The top of a robot's body shell has to be held to an aluminium plate inside it, on the right-hand side. The plate has an M5 nut, and its edge lies 14 mm outboard of that nut. Measured from the nut at the plate's top face, the inner face of the 3 mm PA6 shell is about 96 mm outboard at plate level and 102 mm outboard at 45 mm up. The screw goes in from above, over a 15 mm washer. When someone shoves the robot, half of 100 N can arrive at the shell's wall, up or down. The shell grows and shrinks with the heat between -10 and 55 °C. We need 50 a year.

What decides this piece is the long reach from wall to screw. An upward pull of 50 N at 102 mm bends the tab at the screw hole with 5 N m. The tab is 34 mm wide and 8 mm thick, and less the 6.5 mm hole it has 293 mm³, so the stress is 17 MPa. Printed ASA holds that along its layers but hardly across them, so it is printed lying on its side.

From the tab the block rises in a straight slope to 45 mm at the wall, where the moment is passed on as a couple over a tall bonded face. That face follows the shell, less 0.1 mm for adhesive, and its outermost tip is taken off by 2 mm. The tab stays level for 10 mm round the screw, so the washer lies flat. The hole leaves 1.5 mm of play for the shell's growth.

The part in CadQuery (millimetres):

```python
"""Shoulder boss right. x points outboard, y forward and z up from the plate's top face; the nut is at x = 188, y = -110."""

import cadquery as cq

# the torso's right wall: the cage points before, at and after its rounded corner
TORSO = [
    [(277, 34, 890), (249, -84, 890), (152, -174, 890)],
    [(312, -52, 1300), (285, -166, 1304), (173, -260, 1304)],  # chest
]
CORNER = (1 / 2, 7 / 15)  # shares of the sides before and after it that the corner takes up
WALL = 3  # formed shells
BOND = 0.1
SHOULDER_SCREW = (188, -110)
TAB = 8  # a boss under its screw
SHELL_HOLE = 6.5  # for M5, with room for the plastic to grow
MAST_TOP = 1217
SHOULDER_T = 6
PLATE_Z = MAST_TOP + SHOULDER_T
HEIGHT = 45
WIDTH = 34  # along y
FRONT = SHOULDER_SCREW[1] + 12
SLOPE_TOP = 276
BLUNT = 291  # takes the sharp corner off the block


def corner(ring, u):
    """The point at u on a ring's rounded corner, and the slope there."""
    before, tip, after = [cq.Vector(*p) for p in ring]
    start = tip + (before - tip) * CORNER[0]
    end = tip + (after - tip) * CORNER[1]
    point = start * (1 - u) ** 2 + tip * (2 * u * (1 - u)) + end * u**2
    return point, (tip - start) * (1 - u) + (end - tip) * u


def inner_point(u, z):
    """The point (x, y) at u and height z on the bonding surface inside the shell."""
    (low, low_slope), (high, high_slope) = [corner(ring, u) for ring in TORSO]
    rise = high - low
    t = (z - low.z) / rise.z
    inward = (low_slope * (1 - t) + high_slope * t).cross(rise).normalized()
    p = low + rise * t + inward * (WALL + BOND)
    p = p - rise * ((p.z - z) / rise.z)
    return p.x, p.y


def section(height):
    """The room inside the shell's right wall at a height above the plate."""
    points = [inner_point(k / 10, PLATE_Z + height) for k in range(-2, 7)]
    return (
        cq.Workplane("XY", origin=(0, 0, height))
        .moveTo(*points[0])
        .spline(points[1:], includeCurrent=True)
        .lineTo(150, points[-1][1])
        .lineTo(150, points[0][1])
        .close()
        .val()
    )


inside = cq.Workplane(obj=cq.Solid.makeLoft([section(-5), section(HEIGHT + 5)], True))

# a block with a tab that reaches in to its screw
block = (
    cq.Workplane("XZ", origin=(0, FRONT, 0))
    .polyline([
        (SHOULDER_SCREW[0] - 10, 0),
        (BLUNT, 0),
        (BLUNT, HEIGHT),
        (SLOPE_TOP, HEIGHT),
        (SHOULDER_SCREW[0] + 10, TAB),
        (SHOULDER_SCREW[0] - 10, TAB),
    ])
    .close()
    .extrude(WIDTH)
)

screw_hole = (
    cq.Workplane("XY", origin=(0, 0, -1))
    .center(*SHOULDER_SCREW)
    .circle(SHELL_HOLE / 2)
    .extrude(HEIGHT + 2)
)

result = block.intersect(inside).cut(screw_hole)
```
